- Front door of a floor robot, opened by hand to reach the agent tank. It tilts forward by 60 degrees about a hinge 561 ahead of the axle, 232 high.
- It fills an opening in a curved white shell, from 215 to about 745 high, with an even seam.
- Hinge bar: four 4.2 mm screws, 55 to each side, 306 and 338 high, on a plane 548 ahead.
- Check straps: M5 studs 115 to each side, 590 high, 500 ahead; 67 N each.
- Lock tongue: two screws 55 and 85 to the right, 601 high, 490 ahead.
- Rubber rests: 135 to each side, 634 high, 478 ahead.
- Four sonars for 21 mm holes, 55 and 79 to each side, 403 high.
- A camera behind it looks down at the floor ahead, 53 degrees below level; its line of sight passes 492 ahead, 712 high.
- The hinge and a scanner need the foot open for 172 to each side.
- 1,000 a year.

The seam is what people see, so the door is ABS, which shrinks little and evenly, in a 4 mm wall. It is injection-moulded and drawn forward. Its edge keeps 1.2 mm from the shell all round, so the side and top edges are drawn from the shell's opening, measured square to it. An edge that is only shifted forward and down from the opening would leave an uneven seam: about 0.7 mm at the sides, 580 high, but 1.6 mm along the top and 1.7 at the upper corners.

The camera sets the shape of the front. A recess deepens toward the top, to about 41 mm at 690 high, and its roof slopes by 37 degrees. The camera looks through a slot in that roof, out of the way of knocks.

The screws go into bosses behind the face. Hinge bar and lock tongue take thread-forming screws. The straps pull with 67 N each time someone leans on the open door, so their bosses are thicker, 11 mm, and hold brass inserts that a stud cannot strip. Two 14 mm posts meet the rubber rests, so the closed door does not rattle.

The foot is turned in for stiffness only outside 172 mm, which leaves the middle free for hinge and scanner.

CAD program (CadQuery, mm):

```python
"""Door. Origin: on the floor, under the middle of the axle. The front is toward -y, the robot's right toward -x."""

import math
from functools import cache
import cadquery as cq

WALL = 4
SEAM_DRAFT = 0.02  # the white shell narrows by this slope from its widest line on
GAP = 1.2  # seams
SHUT_OFF = math.tan(math.radians(5))  # an edge along which the mould's halves close on each other leans so
WAIST = -165  # y of the body's widest line
BODY = ((100, 308, -586, 212, 2.1, 4.5, 2.7),  # z, half width, front, rear, fullness of the nose, the cheeks and the back
        (420, 283, -571, 232, 2.2, 3.45, 2.7),
        (740, 243, -499, 198, 2.55, 2.55, 2.35),
        (1060, 210, -335, 120, 2.15, 2.15, 2.25))
DOOR_Z, DOOR_DRAFT, DOOR_FOOT_X = 215, 0.012, 172  # the door's foot rises toward the front by this slope, and is turned in only outside this width
DOOR_SIDE = ((-468, DOOR_Z), (-449, 313), (-417, 434), (-372, 552), (-345, 615), (-340, 645), (-350, 668), (-372, 684), (-430, 714), (-496, 746), (-540, 767))
RECESS_TOP, RECESS_HALF, RECESS_FLARE, RECESS_BLEND = 722, 82, 0.1, 12  # door recess; its sides spread toward the floor
RECESS_DEPTH = ((410, -1), (550, 14), (700, 44))  # z, depth
ROOF_ANGLE = 37  # roof of the recess, from level
FLOOR_EYE = (-492, 712)
SONAR_D, SONAR_Z, SONAR_X = 21, 403, (55, 79)
SHELF_Y = (-474, 75)
CHECK_X = 115
CHECK_ENDS = ((SHELF_Y[0], 634), (-500, 590))
LEAF_Y = -548
LEAF_SCREWS = ((55, 306), (-55, 306), (55, 338), (-55, 338))
DOOR_RESTS = ((135, SHELF_Y[0] - 4, 634), (-135, SHELF_Y[0] - 4, 634))  # on rubber pads
TONGUE_AT = (-70, -490, 601)
TONGUE_SCREWS = (15, -15)
TAPPING_PILOT, BOSS_D = 3.4, 9  # for 4.2 thread-forming screws
FRONT = (165, 375)  # bearings from +x


@cache
def through(table, u):
    """The other columns of a table at u, on the curve through its rows, which runs on straight past the ends."""
    curve = lambda u: [sum(r[c] * math.prod((u - o[0]) / (r[0] - o[0]) for o in table if o is not r) for r in table) for c in range(1, len(table[0]))]
    end = min(max(u, table[0][0]), table[-1][0])
    return [v + (w - v) * (u - end) for v, w in zip(curve(end), curve(end + 1))] if u != end else curve(u)


def level(line, y):
    return through(line, y)[0]


def steps(a, b, count):
    return [a + (b - a) * k / count for k in range(count + 1)]


def bare(angle, z):
    """x and y of the body's surface at a bearing and height."""
    half, front, rear, p, q, n = through(BODY, max(z, 40))
    c, s, r = math.cos(angle), math.sin(angle), 1.0
    p, q, depth = (n, n, rear - WAIST) if s > 0 else (p, q, WAIST - front)
    for _ in range(8):
        a, b = abs(r * c) ** p, abs(r * s) ** q
        r -= r * (a + b - 1) / (p * a + q * b)
    return half * r * c, WAIST + depth * r * s


def skin(angle, z, inset=0.0):
    (x, y), (x0, y0), (x1, y1), (xu, yu) = bare(angle, z), bare(angle - 0.002, z), bare(angle + 0.002, z), bare(angle, z + 1)
    nx, ny = (v / math.hypot(y1 - y0, x1 - x0) for v in (y1 - y0, x0 - x1))
    inset *= math.hypot(1, (xu - x) * nx + (yu - y) * ny)
    return x - inset * nx, y - inset * ny, z


def front_y(x, z):
    half, front, _, p, q, _ = through(BODY, z)
    return WAIST - (WAIST - front) * (1 - abs(x / half) ** p) ** (1 / q)


def curve(points):
    return cq.Edge.makeSpline([cq.Vector(*p) for p in points], parameters=list(range(len(points))))


def line(a, b):
    return cq.Edge.makeLine(cq.Vector(*a), cq.Vector(*b))


def stack(rings):
    """A solid ruled from ring to ring; the first and the last are flat."""
    faces = [cq.Face.makeRuledSurface(a, b) for low, high in zip(rings, rings[1:]) for a, b in zip(low, high)]
    ends = [cq.Face.makeFromWires(cq.Wire.assembleEdges(ring)) for ring in (rings[0], rings[-1])]
    return cq.Solid.makeSolid(cq.Shell.makeShell([*faces, *ends])).fix()


def ring(height, inset=0.0):
    """A curve round the front of the body at a height, closed straight across its back."""
    points = []
    for angle in steps(*FRONT, 26):
        x, y, z = skin(math.radians(angle), height, inset)
        points.append((x + math.copysign(1, x) * SEAM_DRAFT * (y - WAIST) * math.exp(-abs(y - WAIST) / 60), y, z))
    return cq.Wire.assembleEdges([curve(points), line(points[-1], points[0])])


def hull(inset):
    """The front of the body, smaller all round by inset."""
    return cq.Solid.makeLoft([ring(z, inset) for z in steps(70, 1070, 6)])


def corner(before, at, after):
    """The arc that rounds a corner (u, v, radius), as a function: its point at t, from 0 to 1, with the outline grown by grow."""
    a, b = math.atan2(at[1] - before[1], at[0] - before[0]), math.atan2(after[1] - at[1], after[0] - at[0])
    sweep = (b - a + math.pi) % (2 * math.pi) - math.pi
    radius = at[2]
    back = radius * math.tan(abs(sweep) / 2)
    start = (at[0] - back * math.cos(a), at[1] - back * math.sin(a))
    radius = math.copysign(radius, sweep)
    return lambda t, grow=0.0: (start[0] - radius * math.sin(a) + (radius + grow) * math.sin(a + sweep * t), start[1] + radius * math.cos(a) - (radius + grow) * math.cos(a + sweep * t))


def arcs(corners):
    return [corner(corners[k - 1], c, corners[(k + 1) % len(corners)]) for k, c in enumerate(corners)]


def funnel(rows):
    """A solid through rows (anticlockwise corners, grown by, where a point u, v lies): the drafted and blended wall of a pocket."""
    rings = []
    for corners, grow, place in rows:
        bends, edges = arcs(corners), []
        for a, b in zip(bends, bends[1:] + bends[:1]):
            edges.append(curve([place(*a(t, grow)) for t in steps(0, 1, 4)]))
            edges.append(curve([place(*(p + (q - p) * t for p, q in zip(a(1, grow), b(0, grow)))) for t in steps(0, 1, 4)]))
        rings.append(edges)
    return stack(rings)


def slab(place, us, vs, back):
    """A solid with the curved face place(u, v), closed by a flat back where back(point) lies."""
    wires = []
    for v in vs:
        face = [place(u, v) for u in us]
        a, b = back(face[0]), back(face[-1])
        wires.append(cq.Wire.assembleEdges([curve(face), line(face[-1], b), line(b, a), line(a, face[0])]))
    return cq.Solid.makeLoft(wires)


def peg(at, way, d, length, draft=0.0):
    """A round post or hole from a point, wider by its draft as it goes."""
    at, way = cq.Vector(at), cq.Vector(way)
    if draft:
        return cq.Solid.makeCone(d / 2, d / 2 + length * math.tan(math.radians(draft)), length, at, way)
    return cq.Solid.makeCylinder(d / 2, length, at, way)


def boss(at, way, length):
    """A boss for a thread-forming screw whose end lies at a point; it is cored down to the wall that it stands on."""
    return peg(at, way, BOSS_D, length, 0.7).cut(peg(cq.Vector(at) - cq.Vector(way), way, TAPPING_PILOT, length + 2, -0.5))


def door_foot(y):
    return DOOR_Z + DOOR_DRAFT * (DOOR_SIDE[0][0] - y)


def under_door(lift):
    return (
        cq.Workplane("YZ", origin=(-450, 0, 0))
        .polyline([(-700, door_foot(-700) + lift), (-300, door_foot(-300) + lift), (-300, 0), (-700, 0)])
        .close()
        .extrude(900)
    )


def door_room(gap):
    """The shell's opening, smaller by a gap that is measured square to its edge."""
    out = GAP / 2  # the opening is the door's line in side view, shifted back and up by this much
    side = [(y + out, z + out * min(1.0, (z - DOOR_Z) / 450)) for y, z in DOOR_SIDE]
    opening = cq.Edge.makeSpline([cq.Vector(0, *p) for p in [(side[0][0] - 0.2 * out, DOOR_Z - out), *side[1:]]])
    side = [(at.y - gap * way.z, at.z + gap * way.y) for at, way in [(opening.positionAt(t), opening.tangentAt(t)) for t in steps(0, 1, 60)]]
    foot = DOOR_Z - out + gap
    return (
        cq.Workplane("YZ", origin=(-450, 0, 0))
        .spline([(side[0][0] + 0.2 * (foot - side[0][1]), foot), *side[1:]])
        .lineTo(-700, side[-1][1])
        .lineTo(-700, door_foot(-700) - out + gap)
        .close()
        .extrude(900)
    )


def recess(inset):
    def mouth(depth):
        half, top = RECESS_HALF - 0.45 * depth, RECESS_TOP - (math.tan(math.radians(ROOF_ANGLE)) - 0.3) * 1.28 * depth
        wide = half + RECESS_FLARE * (RECESS_TOP - 330)
        return [(-wide, 330, 20), (wide, 330, 20), (half, top, 28 - 0.2 * depth), (-half, top, 28 - 0.2 * depth)]
    on = lambda depth: lambda x, z: (x, front_y(x, z) + depth + 0.6 * inset, z)
    flat = lambda y: lambda x, z: (x, y, z)
    sides = funnel([(mouth(0), 14 + inset, flat(-640)), (mouth(0), 9 + inset, on(-2)), (mouth(0), 2 + inset, on(0.8)), (mouth(3), inset, on(4)), (mouth(60), inset, on(60)), (mouth(62), inset, flat(-380))])
    floor = slab(lambda x, z: (x, front_y(x, z) + level(RECESS_DEPTH, z) + 1.06 * inset, z), steps(-150, 150, 8), steps(310, 750, 8), lambda p: (p[0], -350, p[2]))

    def cove(height):
        """A point of the mouth, carried down the wall to a height over the floor."""
        def place(x, z):
            depth = max(level(RECESS_DEPTH, min(z, RECESS_TOP - 26)), 0)
            z -= (RECESS_TOP - mouth(depth)[2][1]) * max(0.0, (z - 330) / (RECESS_TOP - 330)) ** 2
            x *= 1 - 0.45 * depth / (RECESS_HALF + RECESS_FLARE * (RECESS_TOP - z))
            return x, front_y(x, z) + level(RECESS_DEPTH, z) + 1.06 * inset - height * min(1.0, 0.4 + depth / 30), z
        return place
    r = RECESS_BLEND + inset
    blend = funnel([(mouth(0), 60, flat(-660)), *[(mouth(0), inset + grow * r, cove(height * r)) for grow, height in ((3, 1.5), (0.7, 0.95), (0.05, 0.42), (-0.4, 0.12), (-1, -0.05))], (mouth(40), -15, flat(-370))])
    return sides.cut(floor).intersect(blend)


def door_form(inset):
    return hull(inset).cut(recess(inset))


def turned_in_foot(height):
    """The door's foot is turned in at its two ends; between them hang the lidar and the hinge."""
    front, rear = (DOOR_FOOT_X + SHUT_OFF * (y - LEAF_Y) for y in (-700, -250))
    middle = cq.Workplane("XY").polyline([(front, -700), (rear, -250), (-rear, -250), (-front, -700)]).close().extrude(300)
    return under_door(height).cut(middle)


def insert_boss(at, way):
    """A boss for an M5 insert, cored down to the wall that it stands on."""
    return peg(at, way, 11, 40, 0.7).cut(peg(at, way, 6, 11), peg(at, way, 5.4, 40, -0.5))


def check_studs(end):
    return [(side * CHECK_X, *CHECK_ENDS[end]) for side in (1, -1)]


def tongue_screws():
    return [(TONGUE_AT[0] + dx, *TONGUE_AT[1:]) for dx in TONGUE_SCREWS]


posts = [peg(at, (0, -1, 0), 14, 60, 0.7).cut(peg(at, (0, -1, 0), 9, 60, -0.7)) for at in DOOR_RESTS]
posts += [boss(at, (0, -1, 0), 50) for at in [(x, LEAF_Y, z) for x, z in LEAF_SCREWS] + tongue_screws()]
posts += [insert_boss(at, (0, -1, 0)) for at in check_studs(1)]
inside = door_form(WALL).cut(*posts, turned_in_foot(WALL + GAP / 2).val())

sonars = (
    cq.Workplane("XZ", origin=(0, -540, 0))
    .pushPoints([(side * x, SONAR_Z) for x in SONAR_X for side in (1, -1)])
    .circle(SONAR_D / 2)
    .extrude(50)
)
eye = cq.Workplane("XZ", origin=(0, -470, 0)).center(0, FLOOR_EYE[1] + 2).slot2D(58, 12).extrude(34)

door = (
    cq.Workplane(obj=door_form(0))
    .cut(cq.Workplane(obj=inside))
    .intersect(door_room(GAP))
    .cut(sonars)
    .cut(eye)
)

result = door
```
